A draw-wire sensor on the fixed mast measures the lift height. Its wire needs an anchor on the moving upright.

Datum: the moving upright's outer face and its rear edge. The wire runs vertically, 56 out from that face and 10 forward of that edge, and ends in an M5 fitting. The fixed upright lies between them, with its outer face 43 out. With the mast lowered, its top stops 10 below the anchor's underside, so nothing may hang lower. A head bar is welded on directly behind the rear edge, and its end stands 6 out from the outer face; do not stand out past that edge.

The wire pulls with only a few newtons, but a fitter may lean on the anchor; allow 200 N at the wire. The upright is steel and gets painted after welding. Twelve a year.

The anchor has to reach over the fixed upright and stay thin below, so it is a flat strip laid level, welded to the moving upright's face. It is 65 mm long, which puts 9 mm beyond the wire's centre. At 20 mm wide, with its rear flush with the upright's edge, the wire's hole falls in the middle of the width. The rear just touches the head bar's end, over 6 mm; any weld bead in that corner is ground away at the strip's height before the strip is set.

A fitter's 200 N at 56 mm bends it by 11 N m. In 6 mm S235 that is 93 MPa at the weld; 3 mm would see four times as much and stay bent, and the height reading would shift with it.

It is laser-cut, and the 5.5 mm hole for the M5 fitting is drilled afterwards in a jig, because it is smaller than the plate is thick. There are no folds, so the underside is level all the way across the fixed upright.

CAD program (build123d, mm):

```python
"""Wire lug, in the truck's coordinates: the moving upright's outer face is at x = 316 (INNER_X) and its rear edge at y = 1047 (MAST_BACK).
x points outward and y to the rear; the underside lies on z = 0."""

from build123d import *

MAST_Y = 960
CHANNEL_D = 87
MAST_BACK = MAST_Y + CHANNEL_D
INNER_X = 316
SENSOR_RAIL_T = 6
WIRE_AT = (372, 1037)


def holes(points, d):
    with Locations(*points):
        Circle(d / 2, mode=Mode.SUBTRACT)


def rectangle(x0, x1, y0, y1, r=0, mode=Mode.ADD):
    with Locations(((x0 + x1) / 2, (y0 + y1) / 2)):
        if r:
            RectangleRounded(abs(x1 - x0), abs(y1 - y0), r, mode=mode)
        else:
            Rectangle(abs(x1 - x0), abs(y1 - y0), mode=mode)


with BuildPart() as lug:
    with BuildSketch():
        rectangle(INNER_X, WIRE_AT[0] + 9, 2 * WIRE_AT[1] - MAST_BACK, MAST_BACK)
        holes([WIRE_AT], 5.5)
    extrude(amount=SENSOR_RAIL_T)

result = lug.part
```
